Please draw the pointer lever for a bread slicer's thickness scale. Its datum is the pivot, on the flat top of an iron scale plate.

The pivot is a shoulder screw, 5.5 mm in diameter, with 5.15 mm between the plate and its head. At 31 mm from the pivot an M6 bolt comes up through a curved slot in the plate. A 12 mm washer, the eye of a link rod and a knurled nut go on top, and the nut clamps the stack with about 420 N. When it is free, the lever swings 93° by finger and moves the rod. The rod's load is 16 N.

The scale's ticks run in from a rim at radius 77, the long ones to 67 and the short ones to 71. Raised pips near the ends of the scale begin at radius 72.7, and the lever has to pass inside them. Screw heads in the plate are sunk. The lever will be handled daily in a kitchen. Quantity: 1,000 a year.

The underside must lie flat on the plate, since that face holds the setting by friction. So this is a flat sand casting in grey iron, faced on both sides, drilled and painted.

The arm is 4 mm thick. Round the pivot and the bolt I raise it to 5 mm, so only these two bosses need facing on top. The 5 mm also leaves 0.15 mm under the shoulder screw's head, and the lever turns freely when the nut is loose. The bolt's boss is 12.8 mm across at the top and carries the whole washer.

The holes are 5.6 mm for the 5.5 mm shoulder and 6.1 mm for the bolt. Both are made in one set-up, so their 31 mm spacing is true.

From a 9 mm waist the arm tapers to a blunt pointer 3.5 mm wide, which ends at radius 69. There it overlaps the long ticks, stops just short of the others and clears the pips by 3.7 mm.

CAD program (OpenSCAD, mm):

```openscad
// Setting lever.

$fn = 96;

DRAFT = 2;
HUB_R = 8;
CLAMP_R = 31;
LEVER_T = 4;
LEVER_BOSS_T = 5;
LEVER_WAIST = 9;
POINTER_R = 69;
POINTER_W = 3.5;
PIVOT_BORE = 5.6;
BOLT_HOLE = 6.1;

TIP_FILLET = 1.5;
NECK_FILLET = 4;
TOP_FILLET = 0.8;
eps = 0.01;

half = [[0, HUB_R - 1], [CLAMP_R * 0.6, LEVER_WAIST / 2], [CLAMP_R, LEVER_WAIST / 2], [POINTER_R, POINTER_W / 2]];

function heading(v) = atan2(v.y, v.x);

// Arc stations [centre, radius, outward angle]; a negative radius is a concave arc.
function arc(c, r, a, b, trim = 0) =
    let (n = max(1, ceil(abs(b - a) * $fn / 360)))
    [for (i = [trim : n - trim]) [c, r, a + (b - a) * i / n]];

// Centre of the fillet between the boss at c and the edge through p at angle a.
function neck(c, p, a, side) =
    let (
        along = [cos(a), sin(a)],
        normal = [-sin(a), cos(a)],
        h = (p - c) * normal + NECK_FILLET
    )
    c + h * normal + side * sqrt(pow(HUB_R + NECK_FILLET, 2) - h * h) * along;

// Outline as arcs joined by straight edges, counterclockwise from the pointer.
function outline() =
    let (
        hub = [0, 0],
        clamp = [CLAMP_R, 0],
        arm_a = heading(half[1] - half[0]),
        pointer_a = heading(half[3] - half[2]),
        tip = [POINTER_R - TIP_FILLET,
               half[3].y - TIP_FILLET * tan(pointer_a) - TIP_FILLET / cos(pointer_a)],
        waist = half[1] + NECK_FILLET * [-tan(arm_a / 2), 1],
        hub_neck = neck(hub, half[0], arm_a, 1),
        clamp_left = neck(clamp, half[1], 0, -1),
        clamp_right = neck(clamp, half[2], pointer_a, 1),
        hub_a = heading(hub_neck - hub),
        left_a = heading(clamp_left - clamp),
        right_a = heading(clamp_right - clamp),
        side = concat(
            arc(tip, TIP_FILLET, 0, 90 + pointer_a),
            arc(clamp_right, -NECK_FILLET, 90 + pointer_a, right_a),
            arc(clamp, HUB_R, right_a, left_a, trim = 1),
            arc(clamp_left, -NECK_FILLET, left_a, 90),
            arc(waist, -NECK_FILLET, 90, 90 + arm_a),
            arc(hub_neck, -NECK_FILLET, 90 + arm_a, hub_a)
        )
    )
    concat(
        side,
        arc(hub, HUB_R, hub_a, 360 - hub_a, trim = 1),
        [for (i = [len(side) - 1 : -1 : 0])
            let (s = side[i]) [[s[0].x, -s[0].y], s[1], -s[2]]]
    );

// Wall section as [inset, z]: drafted side, then the rounded top edge.
function wall() =
    let (
        steps = 12,
        z = LEVER_T - TOP_FILLET,
        inset = (TOP_FILLET + z * sin(DRAFT)) / cos(DRAFT)
    )
    concat(
        [[0, 0]],
        [for (i = [0 : steps])
            let (a = DRAFT + (90 - DRAFT) * i / steps)
            [inset - TOP_FILLET * cos(a), z + TOP_FILLET * sin(a)]]
    );

module lever_body() {
    stations = outline();
    rings = wall();
    n = len(stations);
    m = len(rings);

    points = [for (w = rings, s = stations)
        let (r = s[1] - w[0])
        [s[0].x + r * cos(s[2]), s[0].y + r * sin(s[2]), w[1]]];

    sides = [for (k = [0 : m - 2], i = [0 : n - 1], t = [0, 1])
        let (a = k * n + i, b = k * n + (i + 1) % n)
        t == 0 ? [a, a + n, b + n] : [a, b + n, b]];

    polyhedron(
        points = points,
        faces = concat(
            [[for (i = [0 : n - 1]) i]],
            sides,
            [[for (i = [n - 1 : -1 : 0]) (m - 1) * n + i]]
        ),
        convexity = 6
    );
}

module lever_casting() {
    boss_h = LEVER_BOSS_T - LEVER_T;
    lever_body();
    for (x = [0, CLAMP_R])
        translate([x, 0, LEVER_T - eps])
            cylinder(h = boss_h + eps, r1 = HUB_R - 1.2 + 0.4 * eps / boss_h, r2 = HUB_R - 1.6);
}

difference() {
    lever_casting();
    translate([0, 0, -1])
        cylinder(h = LEVER_BOSS_T + 2, d = PIVOT_BORE);
    translate([CLAMP_R, 0, -1])
        cylinder(h = LEVER_BOSS_T + 2, d = BOLT_HOLE);
}
```
